This part holds the contacts of a gauge's cable plug on the circuit board. From the board's face under the plug's centre, the cable socket needs a mouth 14 mm wide, 15 mm long and 8 mm deep that opens 11.7 mm up, with a key 1.8 x 2.4 mm at the rear wall and, facing it, a pad 4.5 mm wide and 0.4 mm thick. Its M3 centre screw turns into a knurled brass insert 4 mm across and 6 mm long. Six contacts with shanks 1.4 x 0.6 mm stand 5 mm out at mid-length, 3.5 mm out and 5 mm to the rear, and 4.5 mm out and 5 mm to the front, on both sides; the last two pairs are turned 20°, their outer ends away from the first. An aluminium sleeve slides over from the front. Its notch is 16 mm wide, and beside it the crown's underside lies about 8.2 mm up, falling outward. The board lies in the sleeve's guides, from 27 mm ahead of the plug's centre to 6.5 mm behind it, and can rise 0.35 mm there. A cap, hooked to the sleeve, frames the plug's top with 0.15 mm of play a side. The cable may be pulled to the rear with 50 N, which the solder must not carry. 20,000 a year.

The pull has to end in the sleeve, not in six solder joints. PBT-GF30 is stiff and takes up little moisture, so the contacts stay in place. It is moulded in two plates, parted at the foot.

- **Pull:** three bars, 20.4 mm across and 1.2 mm thick, stand on the board and end in six shoulders 0.25 mm under the crown. The board can rise 0.35 mm, so they stop a straight lift before its guides do, and the solder is spared. In such a lift each takes 50/6 = 8.3 N. In a pull to the rear, the plug's rear wall bears on the cap, whose hooks pass the 50 N to the sleeve. But the cable pulls from above the rim, which also tips the plug and the board about the board's rear end. The guides stop the board's front end when the front pair has risen only 0.35 × 12/33.5 = 0.13 mm, short of the crown, so the solder takes the tipping and the need is missed. The sleeve's guides must let the board rise 1 mm: the front pair could then rise 0.36 mm, and meets the crown first. The shoulders' front edges are chamfered to slip under the sleeve.
- **Insert:** it goes in from below against a 1 mm lip in a 6 mm boss, so the screw pulls it onto solid plastic: 50 N / 5 mm² = 10 MPa.
- **Contacts:** the floor is 1.5 mm thick, with slots 0.04 mm narrower than the shanks to grip them.
- **Walls:** 0.8 mm at the rim, which makes the plug 15.6 mm wide and lets it pass the notch. The underside is hollow to keep the walls even, and the walls have draft along the pull.

CAD program (CadQuery, mm):

```python
"""Plug body."""

import cadquery as cq

DRAFT = 0.6
PLAY = 0.1  # a side, round moulded pieces
EDGE = 0.3
WIDTH, CROWN = 31.5, 9.3
LOBE_R, LOBE_Z = 4, 2.5
LOBE_X = WIDTH / 2 - LOBE_R
WALL = 1.3
PLUG_Z, MOUTH_W, MOUTH_L, PLUG_WALL, PLUG_R = 10.4, 14, 15, 0.8, 1.1
PLUG_W, PLUG_L = MOUTH_W + 2 * PLUG_WALL, MOUTH_L + 2 * PLUG_WALL
MOUTH_DEPTH, PLUG_FLOOR = 8, 1.5
SHOULDER_X, SHOULDER_T, SHOULDER_PITCH = 10.2, 1.2, 5.5  # six shoulders stop the plug's lift at the sleeve's crown
SHOULDER_PLAY = 0.25  # under the crown
BOSS_D, BOSS_HOLE = 6, 3.1
INSERT_D = 4
INSERT_L = 6
BOSS_LIP = 1
KEY_W, KEY_L, PAD_W, PAD_T = 1.8, 2.4, 4.5, 0.4
BLADE_T = 0.6
FAN = 20
SHANK_W = 1.4
GRIP = 0.04
CONTACTS = [(-3.5, 5, -FAN), (-5, 0, 0), (-4.5, -5, FAN), (4.5, -5, -FAN), (5, 0, 0), (3.5, 5, FAN)]  # poles 1 to 6: x, y, turn
BOARD_Z = -1.3  # the board's upper face; like CROWN, LOBE_Z and PLUG_Z, a height from the gauge's axis
PLUG_H = PLUG_Z - BOARD_Z


def rounded(width, length, radius):
    """A rectangle with rounded corners."""
    return cq.Sketch().rect(width, length).vertices().fillet(radius)


def crown_radius():
    """Outer radius of the sleeve's crown, an arc that runs into a round of LOBE_R at each side."""
    rise = CROWN - LOBE_Z
    return (LOBE_X**2 + rise**2 - LOBE_R**2) / (2 * (rise - LOBE_R))


def plug_shoulder():
    """One pair of shoulders, as a bar across the plug."""
    radius = crown_radius()
    crown = (  # the top of one, with its lead-in
        cq.Workplane("XZ", origin=(0, 0, CROWN - radius - BOARD_Z))
        .circle(radius - WALL - SHOULDER_PLAY)
        .extrude(SHOULDER_T / 2 + PLAY, both=True)
        .faces("<Y")
        .edges()
        .chamfer(SHOULDER_T / 2)
    )
    return (
        cq.Workplane("XY")
        .placeSketch(rounded(2 * SHOULDER_X, SHOULDER_T, EDGE))
        .extrude(PLUG_H, taper=DRAFT)
        .intersect(crown)
    )


floor = PLUG_H - MOUTH_DEPTH
top = cq.Workplane("XY", origin=(0, 0, PLUG_H))

plug = top.placeSketch(rounded(PLUG_W, PLUG_L, PLUG_R)).extrude(-PLUG_H, taper=-DRAFT)
shoulder = plug_shoulder()
for y in (-SHOULDER_PITCH, 0, SHOULDER_PITCH):
    plug = plug.union(shoulder.translate((0, y, 0)))

mouth = rounded(MOUTH_W, MOUTH_L, PLUG_R - PLUG_WALL)
plug = plug.cut(
    cq.Workplane("XY", origin=(0, 0, PLUG_H)).placeSketch(mouth).extrude(-MOUTH_DEPTH, taper=DRAFT)
).cut(
    cq.Workplane("XY").placeSketch(mouth).extrude(floor - PLUG_FLOOR, taper=DRAFT)
)
# both sides of the floor
plug = (
    plug.faces(cq.selectors.BoxSelector((-1, -1, PLAY), (1, 1, floor + PLAY)))
    .edges()
    .fillet(2 * PLAY)
)

# boss, key, and the pad that faces the key
boss = cq.Workplane("XY", origin=(0, 0, PLUG_H)).circle(BOSS_D / 2).extrude(-MOUTH_DEPTH, taper=-DRAFT)
key = (
    cq.Workplane("XY", origin=(0, (MOUTH_L - KEY_L + PLUG_WALL - PLAY) / 2, PLUG_H))
    .placeSketch(rounded(KEY_W, KEY_L + PLUG_WALL - PLAY, PLUG_WALL - 2 * PLAY))
    .extrude(-MOUTH_DEPTH, taper=-DRAFT)
)
pad = (
    cq.Workplane("XY", origin=(0, -MOUTH_L / 2, PLUG_H))
    .placeSketch(rounded(PAD_W, 2 * PAD_T, EDGE))
    .extrude(-MOUTH_DEPTH, taper=-DRAFT)
)
plug = plug.union(boss).union(key).union(pad)
plug = plug.edges(cq.selectors.NearestToPointSelector((0, 0, floor))).fillet(EDGE)  # the boss's foot

# the nut goes in from below, against a lip
seat_z = PLUG_H - BOSS_LIP - INSERT_L
seat = cq.Workplane("XY", origin=(0, 0, seat_z)).circle((INSERT_D - GRIP) / 2).extrude(INSERT_L)
lead_in = (
    cq.Workplane("XY", origin=(0, 0, seat_z))
    .circle((INSERT_D - GRIP) / 2)
    .extrude(-floor, taper=-4 * DRAFT)
)
plug = plug.cut(seat).cut(lead_in)
plug = plug.cut(cq.Workplane("XY").circle(BOSS_HOLE / 2).extrude(PLUG_H))

for x, y, turn in CONTACTS:
    slot = (
        cq.Workplane("XY")
        .rect(SHANK_W - GRIP, BLADE_T)
        .extrude(floor)
        .rotate((0, 0, 0), (0, 0, 1), turn)
        .translate((x, y, 0))
    )
    plug = plug.cut(slot)

result = plug
```
